Exchangeable tube blocks stand on this part of a thermo shaker. It passes heat between them and two Peltier modules, at up to 100 °C.

Millimetres from the middle of the contact face, z up.

- Modules: 40 × 40 at (±25.2, 0), tops at z -10. M3 cap screws with insulating bushes and spring washers clamp them, at (±25.2, ±24).
- Block: flat underside, 101 × 73. Four magnets, 12 × 5, at (±35, ±19.6) pull it with 18 N each and must not touch it.
- Two 4 mm pins with knurled shanks, 10 long, stand 4 proud at (-35, 0) and (17.5, 0). They back up the grip against 20 N sideways.
- A hand presses with 50 N.
- Surrounding floor: z -1.5 to -4.5, opening 98.7 × 60.7, corner radius 14.35. Seal it with a 1.5 mm cord; no spill may pass the screws.
- From the front: temperature probe 3 × 20 at x -12; cut-out 7 × 15 × 3.5 at x 0, flush underneath.
- 2,000 a year.

Heat has to spread from two modules over the whole block, through faces that lie flat. I mill the plate from 6061-T6 aluminium, 98 × 60 × 10 mm.

The 10 mm come from the clamp screws. Bush flange, spring washer, head and a silicone plug stack up to 6 mm in counterbores 6.5 mm deep, so nothing reaches the block, and 3.5 mm of metal stays below for the bush. The screws lie in front of and behind the middle of each module and press it evenly.

The magnets' pockets are 5.1 mm deep. The magnets end 0.1 mm below the face, so the block rests on aluminium.

Round the edge runs a groove 0.8 mm deep. With the 0.35 mm gap to the floor it leaves 1.15 mm for the 1.5 mm cord, a squeeze of 23 %.

The cut-out's pocket runs 3 mm past its inner end, because the cutter leaves round corners there. The probe lies in a 3.1 mm hole, 18 mm deep.

CAD program (OpenSCAD, mm):

```openscad
// Contact plate. z = 0 is the middle of its underside; the contact face lies at z = 10.

$fn = 96;
eps = 0.01;

WELL_PITCH = [17.5, 19.6];
MAGNETS = [for (i = [-1, 1], j = [-1, 1]) [i * 2 * WELL_PITCH[0], j * WELL_PITCH[1]]];
PIN_SEAT = [3.9, 6];
PINS = [[-2 * WELL_PITCH[0], 0], [WELL_PITCH[0], 0]];  // off centre, so that the block goes on one way only
MAGNET = [12, 5];
AIR_GAP = 0.1;
PLATE = [98, 60, 10];
PLATE_R = 14;
PLATE_CHAMFER = 0.3;
FIN_PITCH = 7.2;
PELTIER_X = 3.5 * FIN_PITCH;
CLAMPS = [for (i = [-1, 1], j = [-1, 1]) [i * PELTIER_X, j * 24]];
CLAMP_HOLE_R = 2.1;
CUT_OUT = [7, 15, 3.5];
SENSOR = [3, 20];
SENSOR_AT = [-12, 3.5];
CLAMP_BORE = [7.5, 6.5];
WELL_Z = -1.5;
SEAL_Z = WELL_Z - 1.4;
SEAL_GROOVE = [2, 0.8];

function grown(size, by) = [size[0] + 2 * by, size[1] + 2 * by];

// A rounded rectangle at z, drawn up.
module pad(size, radius, z, height, at = [0, 0]) {
    translate([at[0], at[1], z])
        linear_extrude(height)
            hull()
                for (i = [-1, 1], j = [-1, 1])
                    translate([i * (size[0] / 2 - radius), j * (size[1] / 2 - radius)])
                        circle(radius);
}

// A hole, down from the top of the plate.
module hole(radius, depth) {
    translate([0, 0, PLATE[2] - depth])
        cylinder(h = depth + eps, r = radius);
}

module blank() {
    hull() {
        pad(PLATE, PLATE_R, 0, PLATE[2] - PLATE_CHAMFER);
        pad(grown(PLATE, -PLATE_CHAMFER), PLATE_R - PLATE_CHAMFER, 0, PLATE[2]);
    }
}

module seal_groove() {
    z = PLATE[2] + SEAL_Z - SEAL_GROOVE[0] / 2;
    difference() {
        pad(grown(PLATE, 1), PLATE_R + 1, z, SEAL_GROOVE[0]);
        pad(grown(PLATE, -SEAL_GROOVE[1]), PLATE_R - SEAL_GROOVE[1], z - eps, SEAL_GROOVE[0] + 2 * eps);
    }
}

module plate() {
    difference() {
        blank();
        for (p = CLAMPS)
            translate(p) {
                hole(CLAMP_HOLE_R, PLATE[2] + eps);
                hole(CLAMP_BORE[0] / 2, CLAMP_BORE[1]);
            }
        for (p = MAGNETS)
            translate(p)
                hole(MAGNET[0] / 2 + 0.05, MAGNET[1] + AIR_GAP);
        for (p = PINS)
            translate(p)
                hole(PIN_SEAT[0] / 2, PIN_SEAT[1]);
        seal_groove();
        pad([CUT_OUT[0] + 0.2, 2 * CUT_OUT[1] + 6], 2.5, -eps, CUT_OUT[2] + eps, at = [0, -PLATE[1] / 2]);
        translate([SENSOR_AT[0], -PLATE[1] / 2 - eps, SENSOR_AT[1]])
            rotate([-90, 0, 0])
                cylinder(h = SENSOR[1] - 2 + eps, r = SENSOR[0] / 2 + 0.05);
    }
}

plate();
```
